Inside the lid of a chip test socket, a pressing plate rocks a few degrees on this shaft. Distances are from the lid's middle, in mm.
- Plate bosses: Ø1.75 bores, from 10.6 to 13.6 on both sides.
- Lid walls: Ø1.75 bores, from 13.8 to 15.2 on both sides. Outside them is a recess 4.6 wide, open to the lid's side faces at 16.9, past which nothing may project.
- The plate pushes up with 40 N, shared by its two bosses.
- The shaft stays in place by itself, but comes out when the plate is changed.
- 5,000 needed yearly, for use from −60 to +150 °C.

Each boss pushes with 20 N, centred 2.4 mm from the middle of the lid's wall. A 1.6 mm shaft then bends at 20 × 2.4 / 0.40 = 120 MPa, far below what hardened 420 stainless steel bears, and it keeps 0.15 mm of play in the bores.

It is cut from ground bar, so the running surface needs no machining; only the ends are turned. A groove near each end, 1.2 mm in diameter and 0.4 mm wide, takes a standard E-ring. The grooves begin 15.4 mm from the middle, 0.2 mm outside the walls, so the rings hold the shaft without clamping it. It ends at 16.6 mm, inside the lid's side faces. Both ends are chamfered by 0.2 mm for threading through the four bores.

The part in build123d (millimetres):

```python
"""Pusher shaft."""

from build123d import *

SHAFT_D = 1.6
SHAFT_CHAMFER = 0.2
GROOVE_D = 1.2
GROOVE_W = 0.4  # the narrowest grooving blade
PUSHER_GROOVE, PUSHER_END = 15.4, 16.6
SIDES = (-1, 1)
groove = PUSHER_GROOVE
end = PUSHER_END

with BuildPart() as shaft:
    Cylinder(SHAFT_D / 2, 2 * end)
    chamfer(edges().filter_by(GeomType.CIRCLE), SHAFT_CHAMFER)
    with BuildSketch(Plane.XZ), Locations(*[(GROOVE_D / 2, s * (groove + GROOVE_W / 2)) for s in SIDES]):
        Rectangle(SHAFT_D, GROOVE_W, align=(Align.MIN, Align.CENTER))
    revolve(mode=Mode.SUBTRACT)

result = shaft.part
```
